A drone's battery slides into its body from the tail. This tray-shaped part holds the cell and keeps the pack in place; 100,000 a year. Depths run forward from the tail face, heights from the ground.

- Bay: mouth 37.8 wide, floor at 16.15, roof at 30.2, 88 deep. Beside the mouth the tail wall is 1.3 thick.
- Two pins, 2 in diameter, stand 4 right of centre, seen from the tail, at heights 21.1 and 26.1, tips at depth 81.1. Their socket, 5.2 x 7 x 10.2 with 1.5 chamfers at its lower end, rides in the case, face at 86.6. It must not fit inverted.
- Cell: 34 x 60 x 10.5.
- Charging board: 24 x 19 x 1, underside at 24.4, with a 9 x 3.2 USB port 7.8 behind the tail. It needs air.
- A lid closes it at 28.8, with 1.7 mm screws at (±13.5, depth 82) and (±9, depth 9).
- Finger and thumb release it, without tools. It may stand 12 past the tail.

Release by finger and thumb suggests two side latches, moulded with the case. I use ABS, with 1 mm walls to leave the cell its room.

The case is 37.4 wide, but from depth 14 to the rear it narrows to 31 and then 29, so that a latch 1.6 thick can stand free on each side. The barbs hook 0.8 behind the tail wall, 12 from the latch's root. Passing the wall strains the root by 1.5 x 1.6 x 0.8 / 12² = 1.3 %, which ABS takes repeatedly. The ribbed ends stand 10 past the tail, and the narrowed body limits how far they can be squeezed. The latches stand along the mould's opening direction, so no side core is needed.

The socket drops into a pocket with matching chamfers at its bottom, which refuses it inverted. A 1 mm chamfer under the nose leads the pack into the bay. Bosses carry the lid's screws and the charging board, and three slots in the floor give it air.

CAD program (CadQuery, mm):

```python
"""Battery case, drawn where it sits in the drone.

z is the height from the ground. The nose points to -y and the tail face lies at y = 59, so a depth is 59 - y.
Right is +x, which is on the left seen from the tail.
"""

import math
import cadquery as cq

WALL, SHELL, THIN = 1.2, 1.3, 1.0  # the case's rear end and the walls round the socket; the drone's tail wall; the case's other walls
RIB = 1.0
CORE_DRAFT = 0.75  # bosses, ribs and bores
SHUT_OFF = 3  # edges of openings at which the core shuts on the cavity
RIB_R = 0.4
SEAM = 31.5  # a height above the rim, up to which the socket's pocket is cut
TAIL_Y = 59
VENT_W, VENT_PITCH = 1.4, 3.6
PILOT = 1.35
PILOT_DEPTH = 4.8
BOSS_D = 3.8
PACK_X, PACK_FRONT, PACK_WAIST, PACK_END = 18.7, -29, 45, 67
PACK_BOTTOM, PACK_RIM = 16.2, 28.8
PACK_FLOOR = PACK_BOTTOM + THIN
GRIP_X = (15.7, 14.4)  # the grip stops the latches' travel
TAB_BOTTOM, TAB_KNEE, TAB_END, TAB_TIP, TAB_T, TAB_RIBS, BARB = 19.6, 63.3, 69, 22, 1.6, (61.5, 64.5, 67.5), 1
LEAD_IN = 1
CATCH_Y = TAIL_Y - SHELL - 0.55
CONTACT, CONTACT_KEY = (5.2, 7, 10.2), 1.5  # body of either half of the battery connector, and the chamfers at its minus end
CONTACT_X, CONTACT_Z = -4, 23.6  # off centre, so that a pack upside down meets no contact
PIN_PITCH = 5
PIN_SLOT = 3.2
SOCKET_Y = PACK_FRONT + THIN + 0.4
LID_SCREWS, LID_REST = ((13.5, -23), (9, 50)), 25.4  # the rear pair also clamps the charge board
CHARGE_Y = 56.1
USB = (8.94, 6.8, 3.16)
BOARD_T = 1
CHARGE_Z = LID_REST - BOARD_T


def tan(degrees):
    return math.tan(math.radians(degrees))


def both(*points):
    """Points of the right side with their mirror images."""
    return [(side * x, y) for x, y in points for side in (1, -1)]


def whole(half):
    """A right half, nose first, closed into an outline."""
    return [*half, *((-x, y) for x, y in reversed(half))]


def rectangle(x0, x1, y0, y1):
    return [(x0, y0), (x1, y0), (x1, y1), (x0, y1)]


def outline(points, z, inset=0.0):
    """A counter-clockwise polygon at height z, each side moved inward by inset."""
    corners = [cq.Vector(x, y, z) for x, y in points]
    normals = [cq.Vector(0, 0, 1).cross((b - a).normalized()) for a, b in zip(corners, corners[1:] + corners[:1])]
    moved = [c + (m + n) * (inset / (1 + m.dot(n))) for c, m, n in zip(corners, normals[-1:] + normals, normals)]
    return cq.Wire.makePolygon(moved, close=True)


def skin(wires):
    return cq.Workplane(obj=cq.Solid.makeLoft(wires, True))


def block(points, z0, z1, draft, inset=0.0):
    """A prism with this outline at z0 that narrows toward z1; a negative draft widens it."""
    return skin([outline(points, z0, inset), outline(points, z1, inset + abs(z1 - z0) * tan(draft))])


def post(d, z0, z1, draft=CORE_DRAFT):
    """A round post of diameter d at z0 that narrows toward z1; a negative draft widens it."""
    height = abs(z1 - z0)
    way = cq.Vector(0, 0, 1 if z1 > z0 else -1)
    return cq.Workplane(obj=cq.Solid.makeCone(d / 2, d / 2 - height * tan(draft), height, cq.Vector(0, 0, z0), way))


def pilot(z0, z1, d=PILOT):
    """The cored hole for a thread-forming screw, with its mouth at z0."""
    return post(d + 0.08, z0, z1)


def ridges(room, least=20):
    """The edges below the rim at which a room breaks outward by so many degrees or more: the piece's inside corners."""
    body, found = room.val(), []
    for edge in body.Edges():
        middle = edge.positionAt(0.5)
        faces = edge.ancestors(body, "Face").Faces()
        if middle.z < PACK_RIM - 0.01 and len(faces) == 2:
            here, there = (face.normalAt(middle).normalized() for face in faces)
            # beside an outward break lies air, beside a valley the body
            if here.getAngle(there) > math.radians(least) and not body.isInside(middle + (here - there) * 0.01):
                found.append(edge)
    return found


def contact_pocket(y0, y1):
    """Takes one half of the battery connector only with its chamfered end down."""
    half, bottom = CONTACT[0] / 2 + 0.1, CONTACT_Z - CONTACT[2] / 2 - 0.05
    levels = ((half - CONTACT_KEY, bottom), (half, bottom + CONTACT_KEY), (half, SEAM))
    return skin([outline(rectangle(CONTACT_X - x, CONTACT_X + x, y0, y1), z, (bottom - z) * tan(0.55)) for x, z in levels])


def contact_house(y0, y1, floor, wall, top):
    """The walls round that pocket."""
    half = CONTACT[0] / 2 + 0.1
    return block(rectangle(CONTACT_X - half, CONTACT_X + half, y0, y1), top, floor, -0.55, -wall)


def contact_slot(y0, y1, top):
    """Lets the pins and the leads through the pocket's walls."""
    return block(rectangle(CONTACT_X - PIN_SLOT / 2, CONTACT_X + PIN_SLOT / 2, y0, y1), CONTACT_Z - (PIN_PITCH + PIN_SLOT) / 2 + 0.2, top, -SHUT_OFF)


def pack_plan():
    return whole(((PACK_X - 0.8, PACK_FRONT), (PACK_X, PACK_FRONT + 2), (PACK_X, PACK_WAIST), (GRIP_X[0], PACK_WAIST), (GRIP_X[1], PACK_END)))


def pack_body():
    """The case as one filled body, with a chamfer under its nose."""
    nose = (
        cq.Workplane("YZ")
        .polyline([(PACK_FRONT - 1, PACK_BOTTOM - 1), (PACK_FRONT + LEAD_IN + 1, PACK_BOTTOM - 1), (PACK_FRONT - 1, PACK_BOTTOM + LEAD_IN + 1)])
        .close()
        .extrude(PACK_X + 1, both=True)
    )
    return (
        block(pack_plan(), PACK_RIM, PACK_BOTTOM, 0.55)
        .edges()
        .filter(lambda e: abs(e.Center().y - PACK_WAIST) < 0.2 and abs(e.Center().x) < GRIP_X[0] + 0.1)
        .fillet(THIN / 2)
        .faces("<Z")
        .edges("not <Y")
        .fillet(1.5 * THIN)
        .cut(nose)
    )


def pack_latch():
    """The right one. Its ribbed end stands clear of the tail, for finger and thumb."""
    inner = PACK_X - TAB_T
    ribs = [(PACK_X + x, y + v) for y in TAB_RIBS for x, v in ((0, -0.9), (0.7, -0.3), (0.7, 0.3), (0, 0.9))]
    plan = [(inner, PACK_WAIST - THIN), (PACK_X, PACK_WAIST - THIN), (PACK_X, CATCH_Y - 3.4), (PACK_X + BARB, CATCH_Y - 0.6), (PACK_X + BARB, CATCH_Y), (PACK_X, CATCH_Y),
            *ribs, (PACK_X, TAB_END), (inner, TAB_END)]
    below = (
        cq.Workplane("YZ")
        .polyline([(PACK_WAIST - 2, PACK_BOTTOM), (TAIL_Y + 1.5, PACK_BOTTOM), (TAIL_Y - 1, TAB_BOTTOM), (PACK_WAIST - 2, TAB_BOTTOM)])
        .close()
        .extrude(PACK_X + 2)
    )
    slope = (
        cq.Workplane("YZ")
        .polyline([(TAB_KNEE, PACK_RIM), (TAB_END, TAB_TIP), (TAB_END + 1, TAB_TIP), (TAB_END + 1, PACK_RIM)])
        .close()
        .extrude(PACK_X + 2)
    )
    return block(plan, PACK_RIM, PACK_BOTTOM, 0.55).cut(below).cut(slope)


ends, screws = (SOCKET_Y - 0.1, SOCKET_Y + CONTACT[1] + 0.1), list(zip(LID_SCREWS, (LID_REST, CHARGE_Z)))

room = block(pack_plan(), PACK_RIM, PACK_FLOOR, 0.55, THIN)
room = room.cut(block(rectangle(-PACK_X, PACK_X, PACK_END - WALL, PACK_END), PACK_RIM, PACK_BOTTOM, -0.55))  # the end takes the thumb
room = room.newObject(ridges(room)).fillet(THIN / 2)
rest = block(rectangle(7 - RIB / 2, 7 + RIB / 2, PACK_END - 3.5, PACK_END), CHARGE_Z, PACK_BOTTOM, -0.55)  # of the charge board
room = room.cut(contact_house(*ends, PACK_BOTTOM, WALL, PACK_RIM)).cut(rest).cut(rest.mirror("YZ"))
for point, z in screws:
    for x, y in both(point):
        room = room.cut(post(BOSS_D, z, PACK_BOTTOM, -0.55).translate((x, y, 0)))
room = room.newObject(ridges(room)).fillet(RIB_R)

latch = pack_latch()
case = pack_body().cut(room).union(latch).union(latch.mirror("YZ"))
case = (
    case.edges()
    .filter(lambda e: PACK_WAIST - 0.2 <= e.Center().y <= PACK_WAIST + 0.1)
    .filter(lambda e: e.Length() > 5 and abs(abs(e.Center().x) - PACK_X + TAB_T) < 0.2)
    .fillet(THIN / 2)  # of the latches
)
for point, z in screws:
    for x, y in both(point):
        case = case.cut(pilot(z, z - PILOT_DEPTH - 0.8).translate((x, y, 0)))

# what opens the case's rim: the pins' slot and the notch of the charge socket
case = (
    case.cut(contact_pocket(*ends))
    .cut(contact_slot(PACK_FRONT - 1, SOCKET_Y + CONTACT[1] + 2, PACK_RIM))
    .cut(block(rectangle(-USB[0] / 2 - 0.15, USB[0] / 2 + 0.15, PACK_END - 2, PACK_END + 1), LID_REST - 0.1, PACK_RIM, -SHUT_OFF))
)

vents = (  # air for the charger
    cq.Workplane("XY", origin=(0, CHARGE_Y + 2, PACK_BOTTOM))
    .rarray(VENT_PITCH, 1, 3, 1)
    .slot2D(10, VENT_W, 90)
    .extrude(THIN)
)

result = case.cut(vents)
```
